A delimbing knife swings on a hub, carried by a flat rib. When a branch catches the tip, the force acts along the stem and bends the rib across its thickness. A stiffener is wanted.

Datum: the hub's axis, with distances measured down the arm.

- Hub: 48 mm diameter.
- Rib: 25 mm thick, and 38 mm wide at 66 mm down the arm.
- A lever plate on the same hub stands parallel to the rib, with 32 mm clear between them.
- The knife's curved heel passes close by. Its outer side lies 18 mm from the hub's axis, and the stiffener must stay outside it.
- The knife's tip is 179 mm down the arm and takes 25 kN along the stem.
- The arm must spring back after a hit.
- 150 are needed each year.

At 66 mm down the arm, 25 kN on the tip bends the rib with 25 x 0.113 = 2.8 kN m. Alone, its 38 x 25 mm section would see about 720 MPa. A 12 mm plate set on edge behind it, still 27 mm high there, brings this to about 400 MPa and makes the section over four times as stiff. That is still too much for structural steel, so the gusset is wear plate, laser-cut and welded warm.

At the hub it fills the whole 32 mm between rib and lever plate, so it can be welded to both and to the hub. Its end starts 15.9 mm down the arm, where a plate just outside the heel meets the hub's round.

From about 50 mm down it tapers to 12 mm at 116 mm, as the bending moment falls toward the tip. A 60 mm radius where the slope begins avoids a sharp change of section.

The part in CadQuery (millimetres):

```python
"""Far knife gusset."""

import cadquery as cq

KNIFE_Y = 618
FAR_T = 12
FAR_IN = 11
HUB_FRONT = 63
KNIFE_HUB_L = 192
RIB_T = 25
KNIFE_W, KNIFE_GAP = 40, 7  # one knife runs behind the other, so that the tips pass
GUSSET_T = 12
GUSSET_TOP = 15.9
GUSSET_L = 116
KNIFE_FRONT = KNIFE_Y + HUB_FRONT + 1
KNIFE_REAR = KNIFE_FRONT - KNIFE_HUB_L - 2
NEAR_KNIFE_Y = KNIFE_REAR + 3
FAR_KNIFE_Y = NEAR_KNIFE_Y + KNIFE_W + KNIFE_GAP
FAR_RIB_Z = FAR_KNIFE_Y - KNIFE_Y

top = -FAR_RIB_Z - RIB_T - FAR_IN - FAR_T

result = (
    cq.Workplane("XY")
    .polyline([(GUSSET_TOP, 0), (GUSSET_L, 0), (GUSSET_L, 12), (50, top), (GUSSET_TOP, top)])
    .close()
    .extrude(GUSSET_T)
    .edges(cq.selectors.NearestToPointSelector((GUSSET_L, 12, GUSSET_T / 2)))
    .fillet(6)
    .edges(cq.selectors.NearestToPointSelector((50, top, GUSSET_T / 2)))
    .fillet(60)
)
```
